- Joins two carbon beams that cross at right angles in a drone's frame, one above the other.
- Datum: the crossing's centre, midway between the beams. Their axes lie 18 mm above and below it.
- Each beam is 22 wide and 34 high with 8 mm corners, true to 0.1 mm.
- A yoke closes over each beam from its far side. Its 4 mm flange starts 0.5 mm beyond the beam's axis and has four M3 × 12 screws on a 33 × 33 mm square.
- The block must slide along both beams until the yokes are tightened.
- Neighbouring panels end 21 mm from the centre.
- Rotor load: 193 N between the beams, when only one end of a beam lifts (110 N × 1,120 / 640).
- Parachute load: 1.5 kN between the beams, when a parachute opens and the panels take no share. Its bridle is tied round the upper beam beside the block.
- Worst load: about 3 kN between the beams, when the aircraft lands at 1 m/s and the panels take no share. Each leg pushes the upper beam up, 60 mm from the crossing.
- Outdoors, in rain. 400 a year.

The beams leave only 2 mm between them, so one solid block with a seat in each end face is the simplest joint. At 400 a year it is milled from 6061-T6 in two like set-ups, then anodised with the threads masked.

- The block is 40 mm square, which leaves 1 mm to the panels.
- Each seat is 22.3 mm wide: 0.15 mm of play a side lets the block slide. Its height has no play, so the yoke grips.
- The block stops 0.5 mm short of each beam's axis. With the yoke's own 0.5 mm, a 1 mm gap remains for clamping.
- Eight M3 threads are 8.5 mm deep, because the screws reach 8 mm past the flange. The worst load of 3 kN is 750 N a screw, and an M3 screw of A2-70 yields at about 2.2 kN.
- A notch in each flank narrows the waist to 29 mm and saves mass. It still leaves 3.3 mm beside the seats.

CAD program (CadQuery, mm):

```python
"""Corner block. The saddle between two crossing beams. It slides along both until its yokes are tightened."""

import cadquery as cq

BEAM_W, BEAM_H, BEAM_R = 22, 34, 8
Z_LOW, Z_HIGH = 460, 496  # heights of the lower and the upper beam's axis in the aircraft; the origin here is midway between them
BEAM_PLAY = 0.15  # a side, in every seat; the tube is moulded to within 0.1
BLOCK, BLOCK_R, BLOCK_SCREW, BLOCK_THREAD, BLOCK_WAIST, BLOCK_NOTCH = 40, 3, 16.5, 8.5, 29, (20, 24, 5.5)
CLAMP_GAP = 0.5
PITCH = {3: 0.5, 4: 0.7, 5: 0.8, 10: 1.5}
RUN_OUT = 2  # core hole beyond a blind thread
QUARTERS = [(-1, -1), (1, -1), (1, 1), (-1, 1)]

BLOCK_HOLES = [(sx * BLOCK_SCREW, sy * BLOCK_SCREW) for sx, sy in QUARTERS]


def rounded(width, height, radius):
    return cq.Sketch().rect(width, height).vertices().fillet(radius)


def clamp_section(plane, z, wider=0):
    """The seat in a split clamp has play across the way that it closes."""
    return cq.Workplane(plane, origin=(0, 0, z)).placeSketch(rounded(BEAM_W + 2 * wider, BEAM_H, BEAM_R))


def blind_threads(d, depth, points, z):
    """Tapped holes with their deeper core holes, from z downward."""
    return (
        cq.Workplane("XY", origin=(0, 0, z))
        .pushPoints(points)
        .circle(d / 2)
        .extrude(-depth)
        .pushPoints(points)
        .circle((d - PITCH[d]) / 2)
        .extrude(-(depth + RUN_OUT))
    )


step = (Z_HIGH - Z_LOW) / 2
top = step - CLAMP_GAP

block = cq.Workplane("XY").placeSketch(rounded(BLOCK, BLOCK, BLOCK_R)).extrude(top, both=True)

notch = (
    cq.Workplane("XY")
    .placeSketch(rounded(*BLOCK_NOTCH))
    .extrude(step, both=True)
    .translate(((BLOCK_WAIST + BLOCK_NOTCH[0]) / 2, 0, 0))
)
for angle in (0, 90, 180, 270):
    block = block.cut(notch.rotate((0, 0, 0), (0, 0, 1), angle))

block = block.cut(clamp_section("XZ", step, wider=BEAM_PLAY).extrude(BLOCK, both=True))
block = block.cut(clamp_section("YZ", -step, wider=BEAM_PLAY).extrude(BLOCK, both=True))

threads = blind_threads(3, BLOCK_THREAD, BLOCK_HOLES, top)
block = block.cut(threads).cut(threads.mirror("XY"))

result = block
```
